Hair creeps along the shaft of a robot vacuum's side brush and would reach its plain bearing. This part has to stop it there.

The shaft is 6.9 mm thick where it leaves the chassis and turns at 150 rpm. Take the chassis face round it as datum. The face has a hole of 10.4 mm, filled by the bearing's 10 mm collar, which ends level with it. The brush's hub, 9 mm across, turns 1.2 mm above the face; the shaft's end play lets a push on the brush bring it down to 1 mm, where the shaft meets its stop. The flat round the shaft is 29 mm across. The part stays with the chassis when the owner pulls the brush off. It sees dust and some damp, and must add next to no drag to a 0.04 N m drive. Two per robot make 400,000 a year.

Felt suits this gap: its fibres catch hair, and it can touch a turning shaft without noticeable drag. A plain ring is die-cut from 1 mm sheet, the cheapest form there is.

The hole is 7.1 mm, 0.1 mm clear of the shaft on each side, so loose fibres close the gap while the ring itself doesn't grip. The thickness leaves 0.2 mm below the brush's hub, so the hub normally turns clear of it. When a carpet pushes the brush in, the end play uses up that 0.2 mm and the hub just touches the felt; with a thick sheet or a thick film of glue it rubs lightly, but the shaft's stop keeps it from digging in.

The outside is 14 mm. That covers the joint between the bearing's collar and the chassis, and leaves a land 1.8 mm wide beyond the 10.4 mm hole, where the ring is glued down.

CAD program (build123d, mm):

```python
"""Felt washer."""

from build123d import *

FELT = (7.1, 14)


def discs(d, *centres):
    with BuildSketch() as outline:
        with Locations(*(centres or [(0, 0)])):
            Circle(d / 2)
    return outline.sketch


def prism(outline, z0, z1, draft=0.0):
    """The outline extruded from z0 to z1; it narrows toward z1 by the draft."""
    solids = []
    for face in outline.faces():
        solid = Solid.extrude(face.moved(Pos(0, 0, z0)), (0, 0, z1 - z0))
        if draft:
            walls = [f for f in solid.faces() if abs(f.normal_at().Z) < 0.5]
            solid = solid.draft(walls, Plane((0, 0, z0), z_dir=(0, 0, z1 - z0)), draft)
        solids.append(solid)
    return solids


def pad(outline, z0, z1, draft=0.0):
    add(prism(outline, z0, z1, draft))


with BuildPart() as washer:
    pad(discs(FELT[1]) - discs(FELT[0]), 0, 1)

result = washer.part
```
